This lid closes a small servo's gear chamber, hangs the servo on its host's rails and ends the output's travel. Millimetres; z from the servo's base, x and y from the case's centre.
- Frame below: seam z 27, outline 40×19.7; a lip 0.75 inside it rises to z 27.7, where the lid seats; ø1.5 dowels at x ±7.9, y 3.5; ø2 thread-forming screws at 14.8×35, tips z 33.3.
- Output, y 10.1: 6×10×2.5 bearing from z 36, 90 N sideways; ø5.99 shaft; ø16.8 wheel to z 32.6. The wheel's ø2 stop pin, at radius 5.8, reaches z 34.9 and must stop 97° either side of +y, with 138 N.
- ø3.5×1.6 pin bushes from z 35.9, y −1.3 and −10.9; ø14.6 wheel, y −1.3, to z 35.5; ø15.4 wheel, y −10.9, to z 28.3, with a ø9.6 hub to z 32.6 and a ø6.2 pinion to z 35.8.
- Rails' top z 27.1; mounting grommets with ø4 necks, 9.1 apart in x, 48 to 49.4 in y.
- Label 16.2×10.4.
Width limit 20.7. We need 30,000 a year.

Bearing, bushes and stops all sit inside one shell, so it is injection moulded in PA6-GF30, with every face drawn along z and no slides.

The shoulder stays at z 36. Only a hump over the gears, a plinth for the label and a boss round the bearing rise above it. The bearing presses into a 9.94 mm pocket.

Each stop is a lug 1.4 mm thick. The pin pushes along y there, so a buttress reaches 3 mm behind the lug in that line.

The tabs are 2.5 mm thick, each with a central rib. Their holes are 4.1 × 4.8 mm, long in y to cover the range of patterns, and open at the ends.

One dowel enters a round hole with 0.08 mm of play, the other a slot, because frame and lid may shrink differently. The screws reach 5.6 mm into 1.7 mm pilot holes and form their thread there.

The part in CadQuery (millimetres):

```python
"""Top case."""

import math
import cadquery as cq

LENGTH, WIDTH, CORNER_R = 40.5, 20.2, 0.5  # at the lower seam; the standard servo's cut-out is 41 x 20.7
DRAFT, STEP_DRAFT = 0.6, 1.0
LOW_SEAM, TOP_SEAM, SHOULDER, SHOULDER_R = 5.5, 27.0, 36.0, 0.3
HUMP_D, HUMP_TOP, BULGE_D, EDGE_R, BLEND_R = 19.5, 38.0, 12.0, 0.15, 0.4
PLINTH_W, PLINTH_L, PLINTH_Y, PLINTH_TOP, NOSE_D = 17.6, 13.0, -8.2, 38.5, 4.7
BOSS_D, BOSS_TOP, STEP_D, STEP_TOP, SHAFT_HOLE_D = 13.3, 39.3, 11.4, 39.6, 6.2
LABEL_W, LABEL_L, LABEL_R, LABEL_T, LABEL_GAP = 16.2, 10.4, 0.6, 0.15, 0.1
TAB_SPAN, TAB_T, TAB_R = 55.8, 2.5, 2.0  # flush with the lid's sides and lower edge
MOUNT_PITCH = (9.1, 48.7)  # oblong for the standard servo's patterns of 48 to 49.4 mm
MOUNT_D, MOUNT_L, MOUNT_SLOT = 4.1, 4.8, 2.3
RIB_T, RIB_H, RIB_END = 1.2, 1.7, 26.8
SCREW_PITCH = (14.8, 35.0)
WALL = 1.2
LIP_INSET = 0.6
LIP_H = 0.7
REVEAL = 0.1
DOWEL_X = 7.9
DOWEL_Y = 3.5
DOWEL_D = 1.5
DOWEL_PAD_R = 1.55
DOWEL_PLAY = 0.08
DOWEL_SLOT = 0.3
ROOT_R = 0.3
CORNER_PAD_R = 1.8
SCREW_HOLE_D, PILOT_D, PILOT_DEPTH, LEAD_IN = 2.2, 1.7, 7.0, 0.3
INNER_RIB_T = 1.1
BUSH_BOSS_D, BUSH_PROUD = 5.4, 0.2
STOP_LUG_Y, STOP_LUG_T, STOP_LUG_X, STOP_LUG_LOW = 1.7, 1.4, 4.8, 33.0
BUTTRESS_X, BUTTRESS_L = 5.5, 4.4  # behind each lug, in line with the stop pin's 140 N at stall
GEAR_MODULE = 0.4
PINION_2, WHEEL_3 = 13, 35  # teeth
PINION_3, OUTPUT_WHEEL = 17, 40
END_PLAY = 0.1
EDGE_BREAK = 0.1
BUSH_D = 3.5
BUSH_L = 1.6
BUSH_PRESS = 0.03
LID_BUSH_Z = 35.9
OUTPUT_Y = 10.1
BEARING_OUTER, BEARING_WIDTH = 10, 2.5  # MR106, static rating 218 N against 90 N at stall on a 20 mm horn
UPPER_PRESS = 0.06
UPPER_BEARING_Z, RING_RELIEF, RELIEF_D = 36.0, 0.2, 8.6


def centres(pinion, wheel):
    return GEAR_MODULE * (pinion + wheel) / 2


def lean(height, draft=DRAFT):
    return height * math.tan(math.radians(draft))


def half_size(z):
    """Half the case's width and length at a height; it is widest at the lower seam."""
    taper = lean(z - LOW_SEAM)
    return WIDTH / 2 - taper, LENGTH / 2 - taper


CENTRE_Y = OUTPUT_Y - centres(PINION_3, OUTPUT_WHEEL)
OUTER_Y = CENTRE_Y - centres(PINION_2, WHEEL_3)
TAB_LOW = TOP_SEAM + REVEAL
TAB_TOP = TAB_LOW + TAB_T
TOP_JOINT = TOP_SEAM + LIP_H
LID_ROOF, HUMP_ROOF = SHOULDER - WALL, HUMP_TOP - WALL


def level(z):
    return cq.Workplane("XY", origin=(0, 0, z))


def rounded(width, length, radius):
    return cq.Sketch().rect(width, length).vertices().fillet(radius).reset()


def case_outline(z, inset=0.0):
    x, y = half_size(z)
    return rounded(2 * (x - inset), 2 * (y - inset), CORNER_R)


def room_outline(z, inset, reach):
    """The space within the walls, less a rounded pad that stands `reach` inward of each case screw."""
    x, y = half_size(z)
    screw_x, screw_y = SCREW_PITCH[0] / 2, SCREW_PITCH[1] / 2
    return (
        cq.Sketch()
        .rect(2 * (x - inset), 2 * (screw_y - reach))
        .rect(2 * (screw_x - reach), 2 * (y - inset))
        .clean()
        .reset()
        .vertices(cq.selectors.BoxSelector((-screw_x, -screw_y, -1), (screw_x, screw_y, 1)))
        .fillet(reach)
        .reset()
    )


def room(mouth, floor, pad_r):
    """The drafted hollow between the walls and the screw pads."""
    closing = lean(floor - mouth)
    low = room_outline(mouth, WALL, pad_r)
    high = room_outline(mouth, WALL + closing, pad_r + closing)
    return (
        level(mouth)
        .placeSketch(low, high.moved(cq.Location((0, 0, floor - mouth))))
        .loft(ruled=True)
        .edges("not <Z")
        .fillet(ROOT_R)
    )


foot, plinth_start = SHOULDER - SHOULDER_R, PLINTH_Y - PLINTH_L / 2

# Mounting tabs
tabs = (
    level(TAB_LOW)
    .placeSketch(rounded(2 * half_size(TAB_LOW)[0], TAB_SPAN, TAB_R))
    .extrude(TAB_T, taper=DRAFT)
    .edges(">Z")
    .fillet(EDGE_R)
    .cut(level(TAB_LOW).rarray(*MOUNT_PITCH, 2, 2).slot2D(MOUNT_L, MOUNT_D, 90).extrude(TAB_T))
    .cut(level(TAB_LOW).rarray(MOUNT_PITCH[0], TAB_SPAN, 2, 2).rect(MOUNT_SLOT, MOUNT_L).extrude(TAB_T))
)

lid = (
    level(TAB_LOW)
    .placeSketch(case_outline(TAB_LOW))
    .extrude(SHOULDER - TAB_LOW, taper=DRAFT)
    .edges(">Z")
    .fillet(SHOULDER_R)
)

# Hump over the gears, label plinth and bearing boss
hump = (
    cq.Sketch()
    .push([(0, OUTPUT_Y)])
    .circle(HUMP_D / 2)
    .push([(0, OUTER_Y)])
    .circle(BULGE_D / 2)
    .push([(0, (OUTER_Y + OUTPUT_Y) / 2)])
    .rect(PLINTH_W, OUTPUT_Y - OUTER_Y)
    .clean()
    .reset()
    .vertices(cq.selectors.BoxSelector((-WIDTH, CENTRE_Y, -1), (WIDTH, OUTPUT_Y - TAB_R, 1)))
    .fillet(TAB_R)
    .reset()
)
lid = (
    lid.union(level(foot).placeSketch(hump).extrude(HUMP_TOP - foot, taper=STEP_DRAFT))
    .edges(">Z")
    .fillet(EDGE_R)
)
plinth = (
    cq.Sketch()
    .push([(0, PLINTH_Y)])
    .rect(PLINTH_W, PLINTH_L)
    .push([(0, CENTRE_Y)])
    .circle(NOSE_D / 2)
    .clean()
    .reset()
    .vertices(cq.selectors.BoxSelector((-WIDTH, -LENGTH, -1), (WIDTH, CENTRE_Y - EDGE_R, 1)))
    .fillet(BLEND_R)
    .reset()
)
lid = (
    lid.union(level(foot).placeSketch(plinth).extrude(PLINTH_TOP - foot, taper=STEP_DRAFT))
    .edges(">Z")
    .fillet(EDGE_R)
)
label = rounded(LABEL_W + 2 * LABEL_GAP, LABEL_L + 2 * LABEL_GAP, LABEL_R + LABEL_GAP)
lid = lid.cut(
    level(PLINTH_TOP - LABEL_T).placeSketch(label.moved(cq.Location((0, PLINTH_Y, 0)))).extrude(LABEL_T)
)
for d, low, top in ((BOSS_D, HUMP_TOP, BOSS_TOP), (STEP_D, BOSS_TOP, STEP_TOP)):
    lid = (
        lid.union(level(low).center(0, OUTPUT_Y).circle(d / 2).extrude(top - low, taper=STEP_DRAFT))
        .edges(">Z")
        .fillet(EDGE_R)
    )

outside = lid

# The tabs, each with a round-backed rib
slope = RIB_H / (RIB_END - LENGTH / 2)
run = RIB_END - LENGTH / 2 + WALL / 2
rib_end = (
    cq.Workplane("XZ", origin=(0, RIB_END, 0))
    .center(0, TAB_TOP - (TAB_T - EDGE_BREAK) / 2)
    .slot2D(TAB_T - EDGE_BREAK, RIB_T, 90)
)
rib = cq.Workplane(
    obj=cq.Solid.extrudeLinear(cq.Face.makeFromWires(rib_end.val()), cq.Vector(0, -run, run * slope))
)
lid = lid.union(tabs).union(rib).union(rib.mirror("XZ"))

# Gear chamber and the rebate for the frame's lip
lid = lid.cut(
    level(TOP_JOINT).placeSketch(case_outline(TOP_JOINT, LIP_INSET)).extrude(-LIP_H, taper=-STEP_DRAFT)
)
lid = lid.cut(room(TOP_JOINT, LID_ROOF, CORNER_PAD_R))
chamber = (
    cq.Sketch()
    .push([(0, OUTPUT_Y)])
    .circle(HUMP_D / 2 - WALL - END_PLAY)
    .push([(0, OUTER_Y)])
    .circle(BULGE_D / 2 - WALL)
    .push([(0, (plinth_start + WALL + OUTPUT_Y) / 2)])
    .rect(PLINTH_W - 2 * WALL, OUTPUT_Y - plinth_start - WALL)
    .clean()
    .reset()
)
lid = lid.cut(
    level(LID_ROOF - 2 * ROOT_R)
    .placeSketch(chamber)
    .extrude(HUMP_ROOF - LID_ROOF + 2 * ROOT_R, taper=STEP_DRAFT)
)

# Pads with a hole and a slot for the dowels
pad_x = DOWEL_X + DOWEL_PAD_R
pads = (
    level(TOP_JOINT)
    .pushPoints([(pad_x, DOWEL_Y), (-pad_x, DOWEL_Y)])
    .slot2D(4 * DOWEL_PAD_R, 2 * DOWEL_PAD_R)
    .extrude(HUMP_ROOF - TOP_JOINT, taper=-DRAFT)
    .intersect(outside)
)
dowel_hole_d = DOWEL_D + DOWEL_PLAY
lid = (
    lid.union(pads)
    .cut(
        level(TOP_JOINT)
        .center(DOWEL_X, DOWEL_Y)
        .circle(dowel_hole_d / 2)
        .extrude(PILOT_DEPTH, taper=DRAFT)
    )
    .cut(
        level(TOP_JOINT)
        .center(-DOWEL_X, DOWEL_Y)
        .slot2D(DOWEL_SLOT + dowel_hole_d, dowel_hole_d)
        .extrude(PILOT_DEPTH, taper=DRAFT)
    )
)

# Stop lugs, bearing pocket, bush seats and the screws' pilot holes
lug_l = half_size(SHOULDER)[0] - WALL - STOP_LUG_X + EDGE_R
for x, width, length in ((STOP_LUG_X, lug_l, STOP_LUG_T), (BUTTRESS_X, INNER_RIB_T, BUTTRESS_L)):
    mid_x, mid_y = x + width / 2, OUTPUT_Y - STOP_LUG_Y - length / 2
    lid = lid.union(
        level(HUMP_ROOF)
        .pushPoints([(mid_x, mid_y), (-mid_x, mid_y)])
        .rect(width, length)
        .extrude(STOP_LUG_LOW - HUMP_ROOF, taper=DRAFT)
    )

bearing_seat = level(UPPER_BEARING_Z).center(0, OUTPUT_Y)
lid = lid.union(bearing_seat.circle(BEARING_OUTER / 2 + WALL).extrude(WALL))
for d, depth in (
    (BEARING_OUTER - UPPER_PRESS, BEARING_WIDTH),
    (RELIEF_D, BEARING_WIDTH + RING_RELIEF),
    (SHAFT_HOLE_D, STEP_TOP - UPPER_BEARING_Z),
):
    lid = lid.cut(level(UPPER_BEARING_Z).center(0, OUTPUT_Y).circle(d / 2).extrude(depth))
lid = lid.cut(
    cq.Workplane(
        obj=cq.Solid.makeCone(
            BEARING_OUTER / 2 + LEAD_IN,
            BEARING_OUTER / 2 - LEAD_IN,
            2 * LEAD_IN,
            pnt=cq.Vector(0, OUTPUT_Y, UPPER_BEARING_Z),
        )
    )
)

bushes = [(0, CENTRE_Y), (0, OUTER_Y)]
bush_z = LID_BUSH_Z + BUSH_PROUD
lid = lid.union(level(bush_z).pushPoints(bushes).circle(BUSH_BOSS_D / 2).extrude(WALL)).cut(
    level(bush_z).pushPoints(bushes).circle((BUSH_D - BUSH_PRESS) / 2).extrude(BUSH_L - BUSH_PROUD)
)

lead_in = cq.Solid.makeCone(SCREW_HOLE_D / 2, PILOT_D / 2, LEAD_IN)
lid = lid.cut(
    level(TOP_JOINT)
    .rarray(*SCREW_PITCH, 2, 2)
    .circle(PILOT_D / 2 + lean(PILOT_DEPTH / 2))
    .extrude(PILOT_DEPTH, taper=DRAFT)
).cut(level(TOP_JOINT).rarray(*SCREW_PITCH, 2, 2).eachpoint(lambda loc: lead_in.moved(loc), True))

result = lid
```
